A safety scanner hangs outside the body of a driverless truck, low at a front corner. It needs a carrier that also shields it from above against pallets and boots.

Datum: a point on the body's flat side, level with the scanner's top; x to the front, which is to the right as you face this side, y outwards, z up. The body offers two M5 threads at x ±63, z 22. The scanner's case is 84 mm long, 50 mm deep and 58 mm high, centred on x 30, y 27.5; its window reaches 42 mm further down. It hangs by two M5 threads on the middle line of its top, 56 mm apart along x. Its cable leaves the body behind it, at z −22. It looks out from its lower end, so nothing may hang beside it.

Stay within 65 mm of the body. The scanner weighs 0.36 kg and must keep its aim after knocks. 400 a year.

Nothing may hang beside the scanner, so the guard is a roof with a lip that turns upwards along the body. One bend makes it, from 3 mm S235, which a boot won't fold.

The roof is 150 mm long and reaches 55 mm out, 2.5 mm past the scanner. Two 5.5 mm holes in it take the scanner's screws from above. The lip is 36 mm high, with its two holes at z 22, clear of the bend and within a key's reach.

The rear corner of the roof, where no scanner hangs, is cut off on a slant that ends 4 mm before the scanner. The outer corners are rounded to 12 mm. At this size the blank fits the tumbler, so its edges need no hand work.

CAD program (build123d, mm):

```python
"""Right scanner guard. Origin at the brief's datum, but y points into the body here, so the roof reaches towards -y."""

from build123d import *

SIDES = (-1, 1)  # right (towards -y) and left
CLEAR = {3: 3.4, 4: 4.5, 5: 5.5, 6: 6.6, 8: 9, 10: 11, 12: 13.5, 16: 17.5}  # ISO 273, medium
SCANNER, SCANNER_X, SCANNER_HOLES = (84, 50, 58), 335, 56
GUARD_T, GUARD_Z, GUARD_L, GUARD_W, GUARD_X, GUARD_H, GUARD_HOLES = 3, 180, 150, 55, 305, 36, 126
DOWN = (Align.CENTER, Align.CENTER, Align.MAX)
Y = Vector(0, 1, 0)
Z = Vector(0, 0, 1)


def facing(at, way):
    """The place at a point whose z axis points one way."""
    return Plane(origin=at, z_dir=way).location


def holes(d, depth, *places):
    """Holes from each place down its z axis."""
    with Locations(*places):
        Cylinder(d / 2, depth, align=DOWN, mode=Mode.SUBTRACT)


def outline(points, radius=0, rounded=None):
    """A polygon, with all corners or the numbered ones rounded."""
    with BuildSketch() as sketch:
        turning = sum(a[0] * b[1] - a[1] * b[0] for a, b in zip(points, [*points[1:], points[0]]))
        Polygon(*(points if turning > 0 else points[::-1]), align=None)
        if radius:
            fillet([sketch.vertices().sort_by_distance((*points[k], 0))[0] for k in rounded or range(len(points))], radius)
    return sketch.sketch


def bent(path, thickness, radius):
    """The section of a bent sheet that lies to the left of a path; radius is the inner one."""
    points = [Vector(p) for p in path]
    ways = [(b - a).normalized() for a, b in zip(points, points[1:])]
    lefts = [Z.cross(way) for way in (ways[0], *ways, ways[-1])]
    backs = [p + (a + b) * (thickness / (1 + a.dot(b))) for p, a, b in zip(points, lefts, lefts[1:])]
    with BuildSketch() as sketch:
        Polygon(*points, *backs[::-1], align=None)
        for k in range(1, len(points) - 1):
            inner, outer = (backs[k], points[k]) if ways[k - 1].cross(ways[k]).Z > 0 else (points[k], backs[k])
            fillet(sketch.vertices().sort_by_distance(outer)[0], radius + thickness)
            fillet(sketch.vertices().sort_by_distance(inner)[0], radius)
    return sketch.sketch


GUARD_SCREWS = [(GUARD_X + side * GUARD_HOLES / 2, GUARD_Z + GUARD_H - 14) for side in SIDES]
side = -1

half, top = GUARD_L / 2, GUARD_T
with BuildPart() as guard:
    extrude(Plane.YZ * bent([(-GUARD_W, 0), (0, 0), (0, GUARD_H)], GUARD_T, GUARD_T), half, both=True)
    extrude(outline([(-half, -12), (-half, -GUARD_W), (SCANNER_X - GUARD_X - SCANNER[0] / 2 - 4, -GUARD_W)]), top, mode=Mode.SUBTRACT)
    fillet([e for e in guard.edges().filter_by(Axis.Z) if e.center().Y < 1 - GUARD_W], 12)
    holes(CLEAR[5], GUARD_T, *(facing((x - GUARD_X, -GUARD_T, z - GUARD_Z), -Y) for x, z in GUARD_SCREWS))
    holes(CLEAR[5], GUARD_T, *((SCANNER_X - GUARD_X + i * SCANNER_HOLES / 2, -GUARD_W / 2, top) for i in SIDES))
    if side > 0:
        mirror(about=Plane.XZ, mode=Mode.REPLACE)

result = guard.part
```
